This is the magnet pot of a 24 V power-off brake: its coil must pull a steel armature, 106 mm across with a 35 mm bore, over a 0.2 mm gap against six springs of 147 N. The springs are 9.5 mm across, 21 mm long when fitted, and press on the armature on radius 22.5; the potted coil bobbin is 60.2 mm inside, 83.6 mm outside and 20.5 mm high, with two leads going out sideways to a P-clip on an M3 screw. The pot centres in a 47 mm bearing bore, where the bearing lies 4.5 mm below the seat, and is held by M4 screws on radius 48 at 60°, 180° and 300°; M4 screws at 0°, 120° and 240° hold the brake's other plates to it. A 25 mm shaft passes through, the cavity is 120 mm wide, and 5,000 are needed a year.

The body is the magnetic circuit, so it is solid mild steel, turned from a sawn slug of bar. Groove and pockets are then milled and the pole face ground.

The coil groove runs from radius 30 to 42 and is 21 mm deep. Inside it, beside six 10 mm spring pockets, the inner pole faces the armature with π(30² − 17.5²) − 6 × 78.5 = 1,394 mm². At about 1.4 T there, helped by the wider outer pole, the pull is about 1,550 N against 880 N of springs.

The 106 mm diameter matches the armature. The height of 27 mm leaves 6 mm under the groove for the flux, and pockets 20.8 mm deep give the springs their 21 mm across the gap. A 4 mm pilot enters the bearing bore and stops 0.5 mm short of the bearing, which can still float. The leads leave by a 6 mm slot beside a flat with the clip's thread.

The part in CadQuery (millimetres):

```python
"""Brake body. z = 0 is the back; its pilot enters the bearing bore and leaves the floating bearing 0.5 of travel."""

import math
import cadquery as cq

LEAD = 0.5  # lead-in chamfer
PILOT_PLAY = 0.04  # on the diameter of a spigot, taken off the spigot
PITCH = {2.5: 0.45, 3: 0.5, 4: 0.7, 5: 0.8, 6: 1.0}
TAP_DRILL = {2.5: 2.05, 3: 2.5, 4: 3.3, 5: 4.2, 6: 5.0}
CLEARANCE = {2.5: 2.7, 3: 3.4, 4: 4.5, 5: 5.5}
DRILL_POINT = 140
REAR_BEARING = (20, 47, 14)  # 6204
BRAKE_D, BRAKE_BORE, BRAKE_H, BRAKE_PILOT_H, BRAKE_PILOT_WALL = 106, 28, 27, 4, 3
COIL_GROOVE, COIL_GROOVE_H = (30, 42), 21
LEAD_SLOT_X, LEAD_SLOT_W, LEAD_SLOT_H = -16, 6, 14.5
CLAMP_FLAT, CLAMP_AT, CLAMP_THREAD = 51.5, (-8, 22.5), 5.2  # seat of the clip that holds the leads
SPRINGS = 6
SPRING_R = 22.5
SPRING_L = 21
POCKET_D = 10
BRAKE_SCREW_R, BRAKE_SCREWS, PLATE_SCREWS = 48, (60, 180, 300), (0, 120, 240)  # three fix the unit, three hold it together
PLATE_THREAD = 9.4
BRAKE_GAP = 0.2
POCKET_FLOOR = BRAKE_H + BRAKE_GAP - SPRING_L


def tan(degrees):
    return math.tan(math.radians(degrees))


def around(radius, angles):
    return [(radius * math.cos(math.radians(a)), radius * math.sin(math.radians(a))) for a in angles]


def spaced(count, first=0):
    return [first + k * 360 / count for k in range(count)]


def drill_depth(size, thread):
    return thread + 3 * PITCH[size]


def point_length(d):
    return d / 2 / tan(DRILL_POINT / 2)


def tapped_hole(size, thread):
    """A blind tapped hole from z = 0 downward, with the drill's point."""
    r, deep = TAP_DRILL[size] / 2, drill_depth(size, thread)
    return (
        cq.Workplane("XZ")
        .polyline([(0, 0), (size / 2, 0), (size / 2, -thread), (r, -thread), (r, -deep), (0, -deep - point_length(2 * r))])
        .close()
        .revolve(360, (0, 0, 0), (0, 1, 0))
    )


r, bore, pilot = BRAKE_D / 2, BRAKE_BORE / 2, (REAR_BEARING[1] - PILOT_PLAY) / 2
top = cq.Workplane("XY", origin=(0, 0, BRAKE_H))

body = (
    cq.Workplane("XZ")
    .polyline([
        (bore, 0),
        (pilot - BRAKE_PILOT_WALL, 0),
        (pilot - BRAKE_PILOT_WALL, -BRAKE_PILOT_H),
        (pilot - LEAD, -BRAKE_PILOT_H),
        (pilot, LEAD - BRAKE_PILOT_H),
        (pilot, 0),
        (r - LEAD, 0),
        (r, LEAD),
        (r, BRAKE_H),
        (bore, BRAKE_H),
    ])
    .close()
    .revolve(360, (0, 0, 0), (0, 1, 0))
)

# coil groove
body = body.copyWorkplane(top).circle(COIL_GROOVE[1]).circle(COIL_GROOVE[0]).cutBlind(-COIL_GROOVE_H)

# slot for the leads, flat for their clip
body = (
    body.copyWorkplane(top)
    .moveTo(LEAD_SLOT_X, -COIL_GROOVE[0] - r / 2)
    .rect(LEAD_SLOT_W, r)
    .cutBlind(-LEAD_SLOT_H)
    .copyWorkplane(top)
    .moveTo(0, -CLAMP_FLAT - r / 2)
    .rect(r, r)
    .cutBlind(-LEAD_SLOT_H)
)
body = body.cut(
    tapped_hole(3, CLAMP_THREAD)
    .rotate((0, 0, 0), (1, 0, 0), 90)
    .translate((CLAMP_AT[0], -CLAMP_FLAT, CLAMP_AT[1]))
)

body = (
    body.copyWorkplane(top)
    .pushPoints(around(SPRING_R, spaced(SPRINGS)))
    .circle(POCKET_D / 2)
    .cutBlind(POCKET_FLOOR - BRAKE_H)
    .copyWorkplane(top)
    .pushPoints(around(BRAKE_SCREW_R, BRAKE_SCREWS))
    .hole(CLEARANCE[4])
)
for x, y in around(BRAKE_SCREW_R, PLATE_SCREWS):
    body = body.cut(tapped_hole(4, PLATE_THREAD).translate((x, y, BRAKE_H)))

result = body
```
